A force sensor has to be joined to the end of a robot arm's forearm, a tube of 10 mm outside and 8 mm bore, so that it measures the user's hand without play. The sensor is 17 mm across, its face lies 17 mm beyond the tube's end, and it has three M2 threads, 3.5 mm deep, on a 12.5 mm circle. A push of 40 N acts across the arm 60 mm beyond the tube's end, and a single piece is needed a year, as light as is practical.

All its features are round and on one axis, so the adapter is turned from 6061 bar in one piece, and its flange is then drilled in a jig.

A spigot of 7.94 mm, 12 mm long, is glued into the tube; the 0.06 mm of clearance is for the adhesive. Next to it, a neck stands on the tube's end as a stop, which sets the sensor's distance.

The flange matches the sensor at 17 mm and is 3 mm thick. An M2 x 6 screw then reaches 3 mm into the 3.5 mm thread and doesn't bottom. The screws go in from the tube's side, where the 14 mm neck leaves room for them. Their 3.8 mm heads limit the neck to 8.5 mm.

The push bends the spigot at the tube's end with 40 x 60 = 2.4 N m. Over 49 mm³ that is 49 MPa, a fraction of what 6061-T6 bears.

The model, in FreeCAD:

```python
"""Sensor adapter."""

import FreeCAD as App
import Part
from FreeCAD import Vector
from math import cos, radians, sin

CLEAR = {2: 2.4, 2.5: 2.9, 3: 3.4, 4: 4.5, 5: 5.5, 6: 6.6}
TUBE_D = 10
TUBE_WALL = 1
ADAPTER_L = 17
FORCE_SENSOR = (17, 14.5)
FORCE_SENSOR_PCD = 12.5
ADAPTER_FLANGE = 3


def drill(shape, points, way, d, depth):
    return shape.cut([Part.makeCylinder(d / 2, depth, p, way) for p in points])


def turned(points):
    """Revolves corners (radius, place along the axis)."""
    corners = [Vector(r, 0, z) for r, z in points]
    profile = Part.Face(Part.makePolygon(corners + corners[:1]))
    return profile.revolve(Vector(0, 0, 0), Vector(0, 0, 1), 360)


def ring_of(d, count, start=0):
    return [polar(d / 2, start + 360 * i / count) for i in range(count)]


def polar(r, angle):
    return r * cos(radians(angle)), r * sin(radians(angle))


FORCE_SENSOR_SCREWS = ring_of(FORCE_SENSOR_PCD, 3, 90)


def make_sensor_adapter():
    r, neck, spigot = FORCE_SENSOR[0] / 2, FORCE_SENSOR_PCD / 2 - 2, TUBE_D / 2 - TUBE_WALL - 0.03
    part = turned([
        (0, -12),
        (spigot - 0.4, -12),
        (spigot, -11.5),
        (spigot, 0),
        (neck, 0),
        (neck, ADAPTER_L - ADAPTER_FLANGE),
        (r, ADAPTER_L - ADAPTER_FLANGE),
        (r, ADAPTER_L),
        (0, ADAPTER_L),
    ])
    screws = [Vector(x, y, ADAPTER_L) for x, y in FORCE_SENSOR_SCREWS]
    return drill(part, screws, Vector(0, 0, -1), CLEAR[2], ADAPTER_FLANGE)


result = make_sensor_adapter()
Part.show(result)
```
